- Closes the rear of a robot joint's motor, holds its rear bearing and cools the circuit board behind it. 16 a year.
- Datum: motor axis, and the motor housing's rear face (z = 0, rearward positive).
- Housing: 84.96 mm outside, 69.06 mm bore; twelve M3 screws on a 75 mm circle, the first at 0°, pass through.
- Arm link: housing and shield slide into its 85.04 mm bore.
- Bearing: 25 x 37 x 7, from z = −2 to 5. Its outer ring slides, pushed by a wave washer needing 1.5 mm.
- A brake wheel, 41 mm across, turns from z = 10 to 14.
- Board: 58 mm across, underside at z = 20, on four 14 mm posts (M3, 50 mm circle, 45°). It loses 5.8 W.
- Heat pads: 7 x 20 mm, 3 mm thick when squeezed, 3 W/m K.
- Brake solenoid at 90°, from radius 22, on M2 threads at x ±7, y = 27.
- Motor leads: 5.5 mm grommet at 248°, radius 26.

The bearing seat must run true to the housing, so I turn seat and 69 mm pilot together from 6061, which also carries heat well. The seat is 37.02 mm, so the ring slides under its washer.

The 14 mm posts put the back face at z = 6. The board needs metal much closer, so a collar from 43 to 62 mm across rises to z = 17, where a squeezed pad just fills the gap. The brake wheel turns inside it with 1 mm to spare.

A whole collar would block posts, solenoid and leads. I mill it away except for three lands, 20 mm wide, at 10°, 190° and 280°, the places left between them. The heat crosses 3 × 140 mm² of pad: 0.003 / (3 × 0.00042) = 2.4 K/W, or 14 K at 5.8 W.

The remaining holes are drilled straight through from the back.

The model, in CadQuery:

```python
"""End shield L. Its lands take the board's heat, through soft pads that insulate, into the motor housing and the link.

Here z = 0 is the torque sensor's output face, at the joint's front; the brief's datum, the motor housing's rear face, lies at z = 95."""

import math
import cadquery as cq

LEAD_IN = 0.4
SLIP = 0.04  # comes off a turned spigot that is pushed in by hand
CLEARANCE = {3: 3.4}
BEARINGS = {6805: (25, 37, 7)}
BOARD_PCD = 50
BOARD_POST = 14
NOTCH_ANGLES = (68, 248)
THERMAL_PAD = (7, 20, 3)
LAND_D, LAND_BORE, LAND_FILLET = 62, 43, 6.5  # the collar that the lands are milled from; the brake's star passes through it
BOLT_BOX = (12, 10, 10)
BUSH_D = 5.5
ROTOR_RETAINER_T = 2
ROTOR_LIP = 1
WAVE_ROOM = 1.5

cup_z = 24
gear_d = 85
gear_l = 34
spline_pcd = 75
spline_screws = 12
stator = (42, 69, 18)  # bore, outside, stack
lands = (10, 190, 280)  # where the end shield cools the board

_, seat, width = BEARINGS[6805]
link_seat = cup_z + gear_l + ROTOR_RETAINER_T  # the face that bears on the link
stack_z = link_seat + width + ROTOR_LIP + 3
rear_z = stack_z + stator[2] + 4
motor_end = rear_z + 2
back = rear_z + max(6, width + 1)
star_r = seat / 2 + 2
land_z = back + BOARD_POST - THERMAL_PAD[2]
lead_r = min(stator[1] / 2 - 4, 26)


def holes(places, d, depth):
    """Holes that go down from each place. Tapped holes are drawn at their major diameter."""
    return places.circle(d / 2).extrude(-depth)


def land_gaps():
    """Room between the lands for the posts, the solenoid and the motor's leads."""
    floor = cq.Workplane(origin=(0, 0, back))
    kept = floor.circle(star_r).extrude(BOARD_POST)
    for angle in lands:
        land = cq.Workplane(origin=(0, 0, back)).box(LAND_D, THERMAL_PAD[1], BOARD_POST, centered=(False, True, False))
        kept = kept.union(land.rotate((0, 0, 0), (0, 0, 1), angle))
    kept = (
        kept.edges("|Z")
        .filter(lambda e: math.hypot(e.Center().x, e.Center().y) < LAND_BORE / 2)
        .fillet(LAND_FILLET)
    )
    return cq.Workplane(origin=(0, 0, back)).circle(LAND_D / 2 + 1).extrude(BOARD_POST).cut(kept)


shoulder, outside, pilot, through = rear_z + width + WAVE_ROOM, gear_d - SLIP, stator[1], back - rear_z
bore_r, lip_r = (seat + SLIP / 2) / 2, (seat - 4) / 2
c = LEAD_IN

# The half section of the turned piece, with its outer corners chamfered.
shield = (
    cq.Workplane("XZ")
    .polyline([
        (bore_r, rear_z + c), (bore_r + c, rear_z),
        (pilot / 2 - c, rear_z), (pilot / 2, rear_z + c),
        (pilot / 2, motor_end),
        (outside / 2 - c, motor_end), (outside / 2, motor_end + c),
        (outside / 2, back - c), (outside / 2 - c, back),
        (LAND_D / 2, back),
        (LAND_D / 2, land_z - c), (LAND_D / 2 - c, land_z),
        (LAND_BORE / 2 + c, land_z), (LAND_BORE / 2, land_z - c),
        (LAND_BORE / 2, shoulder + 2),
        (lip_r + c, shoulder + 2), (lip_r, shoulder + 2 - c),
        (lip_r, shoulder + c), (lip_r + c, shoulder),
        (bore_r, shoulder),
    ])
    .close()
    .revolve(360, (0, 0, 0), (0, 1, 0))
    .cut(land_gaps())
)

top = cq.Workplane(origin=(0, 0, back))
lead_angle = math.radians(NOTCH_ANGLES[1])
bolt_y = star_r + 1.5 + BOLT_BOX[0] / 2 - 1

result = (
    shield
    .cut(holes(top.polarArray(spline_pcd / 2, 0, 360, spline_screws), CLEARANCE[3], through))
    .cut(holes(top.polarArray(BOARD_PCD / 2, 45, 360, 4), 3, through))
    .cut(holes(top.pushPoints([(-7, bolt_y), (7, bolt_y)]), 2, through))
    .cut(holes(top.pushPoints([(lead_r * math.cos(lead_angle), lead_r * math.sin(lead_angle))]), BUSH_D, through))
)
```
